Operators lower a 7 kg battery into a robot by its handle, often without looking. We want a collar near the top that guides it in and then steadies it. 1,500 a year.

Datum: the pack's underside, with y forward from the axis of two mast posts.
- Pack: x = ±91, y = 46 to 155.
- Rubber shoulders on the pack: x = ±98, forward to y = 159, z = 261 to 286.
- Posts: inner faces at x = ±117.5, from y = −9.5 to 9.5. M5 bolts run across them at z = 183 and z = 252.
- A connector fills the space behind the pack, so the collar can't close there.

Allow 200 N sideways from a jolt, and knocks from the pack's corners. Sun, rain and farm chemicals.

The collar is a U round the front and sides of the pack, with a tab out to each post. Its shape is a funnel. Low down it leaves 3 mm at each side and 2 mm in front; the lean of the walls widens the side gaps to nearly 6 mm at the pack's back. From about z = 235 it flares out by 11 mm, which leads the pack in and makes room for its rubber shoulders.

I mould it in PA6-GF30 with a 3 mm wall, 2.5 mm through the slope of the flare: stiff enough to steady the pack, and tough against its corners. Folded sheet would need several joints to make the flare.

Since the back is open, the whole piece can be drawn fore and aft, with no slides. The side walls lean 1.5° for that, and the upper and lower edges close in toward the front by about 3° or more. Inside corners at the tabs are rounded.

The four 5.5 mm bolt holes run across the draw, so they are drilled afterwards in a jig.

The part in build123d (millimetres):

```python
"""Battery collar, in the machine's coordinates: y runs aft, the posts' axis is at y = -40 and the pack's underside at z = 351."""

import math
from functools import cache
from build123d import *

SIDES = (-1, 1)
CUT = Mode.SUBTRACT
CLEAR = {3: 3.4, 4: 4.5, 5: 5.5, 6: 6.6, 8: 9.0, 10: 11.0}  # ISO 273 medium
ROOT_R, SHUT_OFF = 1.5, 3.5  # inside corners of mouldings; the lean of faces where a tool's halves shut on each other
MAST_X = 127
MAST_Y = -40
MAST_TUBE = 19.05
COLLAR_BOLTS = (534, 603)
MAST_IN = MAST_X - MAST_TUBE / 2
MAST_BACK = MAST_Y + MAST_TUBE / 2
BATTERY_HALF = 91
BATTERY_FRONT = -195
COLLAR_LOW, COLLAR_FLARE, COLLAR_LIP, COLLAR_TOP, COLLAR_WALL = 515, 586, 602, 640, 3


def tan(degrees):
    return math.tan(math.radians(degrees))


def both(half):
    """A whole outline from the half that lies at +x."""
    return [*half, *((-p[0], *p[1:]) for p in reversed(half) if p[0])]


def outline(points, plane=Plane.XY):
    """A face through (x, y) or (x, y, corner radius)."""
    flat = [p[:2] for p in points]
    turning = sum(a[0] * b[1] - a[1] * b[0] for a, b in zip(flat, flat[1:] + flat[:1]))
    with BuildSketch(plane) as sketch:
        Polygon(*(flat if turning > 0 else flat[::-1]), align=None)
        for x, y, radius in (p for p in points if len(p) > 2 and p[2]):
            fillet(sketch.vertices().sort_by_distance((x, y, 0))[0], radius)
    return sketch.sketch


def level(z):
    return Plane.XY.offset(z)


def facing(at, way, x=None):
    """The place of a piece whose own z points along way."""
    return Location(Plane(at, x_dir=x, z_dir=way))


def hole(at, along, d, depth, **more):
    return dict(at=list(at), along=list(along), d=d, depth=depth, **more)


def drill(holes):
    """Cuts holes with the point of a 118 degree drill; threads are plain, at their major diameter."""
    tools = []
    for h in holes:
        r, deep = h["d"] / 2, h["depth"]
        mouth = [(h["tap"] / 2, 0), (h["tap"] / 2, h["tap_depth"]), (r, h["tap_depth"]), (r, deep)] if "tap" in h else [(h.get("ream", h["d"]) / 2, z) for z in (0, deep)]
        if "countersink" in h:
            mouth = [(h["countersink"] / 2 + 0.5, 0), (r, h["countersink"] / 2 - r), (r, deep)]
        tool = Solid.revolve(outline([(0, -0.5), (mouth[0][0], -0.5), *mouth[1:], (0, deep + r / tan(59))], Plane.XZ).face(), 360, Axis.Z)
        tools.append(tool.moved(facing(h["at"], h["along"])))
    add(tools, mode=CUT)


COLLAR_LEAN = 0.55
COLLAR_HOLES = [hole((s * MAST_IN, MAST_Y, z), (-s, 0, 0), CLEAR[5], COLLAR_WALL + 3) for s in SIDES for z in COLLAR_BOLTS]


def collar_body(inset):
    """The funnel round the battery, out to both uprights."""
    def section(z, flare):
        side, front, tab = BATTERY_HALF + 6 + flare - inset, BATTERY_FRONT - 5 - flare + inset, lambda y: MAST_IN - inset - (MAST_BACK - y) * tan(COLLAR_LEAN)
        wing = MAST_Y - 12 + inset
        return outline(both([(side - 5 + 0.6 * inset, front), (side, front + 5 - 0.6 * inset), (side + (wing - front - 5 + 0.6 * inset) * tan(1.5), wing, ROOT_R + 0.6 * inset),
                             (tab(wing), wing, ROOT_R + 0.6 * (COLLAR_WALL - inset)), (tab(0), 0)]), level(z))
    with BuildPart() as part:
        loft([section(COLLAR_LOW - 5, 0), section(COLLAR_FLARE, 0), section(COLLAR_LIP, 11), section(COLLAR_TOP + 5, 11)], ruled=True)
    return part.part


def collar_edges():
    """The side view, drawn across the machine: both edges close in toward the front."""
    nose, knee = BATTERY_FRONT - 22, MAST_Y - 14
    side_view = [(nose, COLLAR_LOW + 10), (MAST_BACK, COLLAR_LOW), (MAST_BACK, COLLAR_TOP), (knee, COLLAR_TOP - (MAST_BACK - knee) * tan(SHUT_OFF)), (nose, COLLAR_LIP + 1)]
    with BuildPart() as part:
        extrude(outline(side_view, Plane.YZ), 130, both=True)
    return part.part


@cache
def mould_battery_collar():
    with BuildPart() as part:
        add(collar_body(0))
        add(collar_body(COLLAR_WALL), mode=CUT)
        add(collar_edges(), mode=Mode.INTERSECT)
    return part.part


with BuildPart() as part:
    add(mould_battery_collar())
    drill(COLLAR_HOLES)

result = part.part
```
